This wheel is the driven half of a compound gear in a servo, and it has to reach down round a fixed tower. Heights are from the gear deck.

The tower is 7.4 mm across and 4.4 mm high, on the wheel's axis. Above it the wheel is pressed on a steel pinion's knurled shank, 4.05 mm across, from 4.55 to 5.7 mm, where the pinion's teeth begin. The wheel is driven by a 12-tooth pinion, module 0.3, 20°, shifted outward by 0.4 modules, 9.6 mm away, with teeth from 1.15 to 3.05 mm. The ratio is 4.33 to 1.

Other gears turn below 1.15 mm and above 3.15 mm, the upper one 5.9 mm from the axis; another passes over the hub at a height of 6.1 mm. It carries 0.13 N·m at stall and turns at up to 1,000 rpm, greased. Keep it light. 3,000 a year.

The teeth must lie low and the hub high, with a tower between them, so the wheel becomes a hat. Its crown is 9.8 mm outside and 8 mm inside, which clears the tower by 0.3 mm all round and the neighbouring gear by 1 mm.

The ratio gives 52 teeth, shifted inward by 0.4 modules to keep the 9.6 mm centres. They are 1.3 mm wide, from 1.5 to 2.8 mm, and stay 0.35 mm from the gears above and below.

The tooth load is 0.13 N·m / 7.8 mm = 17 N. Aluminium 7075 can take that at about a third of steel's weight. The wheel is turned and hobbed, and left bare in its grease.

The web at the top is 1.1 mm thick. Its 4.0 mm bore is 0.05 mm under the knurled shank, so the knurl bites in, and it seats against the pinion's teeth.

CAD program (CadQuery, mm):

```python
"""Second wheel. z = 0 is the lower face of its teeth, 1.5 mm above the gear deck.

WHEEL_2_H, HAT_WEB_H and HAT_TOP_H are heights above the outer face of the servo's bottom cover, which lies 14.7 mm below the deck.
"""

import math
import cadquery as cq

MODULE_2 = 0.3
WHEEL_2 = 52
FACE_2 = 1.3
BACKLASH_2 = 0.025
PRESSURE_ANGLE, SHIFT = 20, 0.4  # pinions are shifted out and wheels in
WHEEL_2_H = 16.2
BORE_2 = 4
HAT_D, HAT_BORE_D, HAT_WEB_H, HAT_TOP_H = 9.8, 8, 19.3, 20.4
EDGE = 0.15


def polar(r, a):
    return r * math.cos(a), r * math.sin(a)


def tip_d(module, teeth, shift):
    return module * (teeth + 2 + 2 * shift)


def toothed(module, teeth, shift, backlash=0):
    """Outline of involute teeth, with a tooth on +x."""
    pressure, pitch = math.radians(PRESSURE_ANGLE), module * teeth / 2
    base, root, top = pitch * math.cos(pressure), pitch + module * (shift - 1.25), tip_d(module, teeth, shift) / 2
    foot = max(base, root + 0.4 * module)  # the involute starts here, above the root's fillet
    involute = lambda a: math.tan(a) - a
    half = lambda r: (module * (math.pi / 2 + 2 * shift * math.tan(pressure)) - backlash) / (2 * pitch) + involute(pressure) - involute(math.acos(base / r))
    flank = [foot + (top - foot) * (k / 4) ** 1.5 for k in range(5)]
    step = 2 * math.pi / teeth
    blend = min(0.3 * module / root, 0.8 * (step / 2 - half(foot)))
    middle = root + 0.35 * (foot - root)
    outline = cq.Workplane("XY").moveTo(*polar(root, -half(foot) - blend))
    for a in (k * step for k in range(teeth)):
        outline = (
            outline
            .threePointArc(polar(middle, a - half(foot) - 0.3 * blend), polar(foot, a - half(foot)))
            .spline([polar(r, a - half(r)) for r in flank[1:]], includeCurrent=True)
            .threePointArc(polar(top, a), polar(top, a + half(top)))
            .spline([polar(r, a + half(r)) for r in flank[-2::-1]], includeCurrent=True)
            .threePointArc(polar(middle, a + half(foot) + 0.3 * blend), polar(root, a + half(foot) + blend))
            .threePointArc(polar(root, a + step / 2), polar(root, a + step - half(foot) - blend))
        )
    return outline.close()


height = HAT_TOP_H - WHEEL_2_H
wheel = (
    toothed(MODULE_2, WHEEL_2, -SHIFT, BACKLASH_2)
    .extrude(FACE_2)
    .union(cq.Workplane("XY").circle(HAT_D / 2).extrude(height))
    .cut(cq.Workplane("XY").circle(HAT_BORE_D / 2).extrude(HAT_WEB_H - WHEEL_2_H))
    .cut(cq.Workplane("XY").circle(BORE_2 / 2).extrude(height))
    .faces(">Z")
    .edges()
    .chamfer(EDGE)
)

result = wheel
```
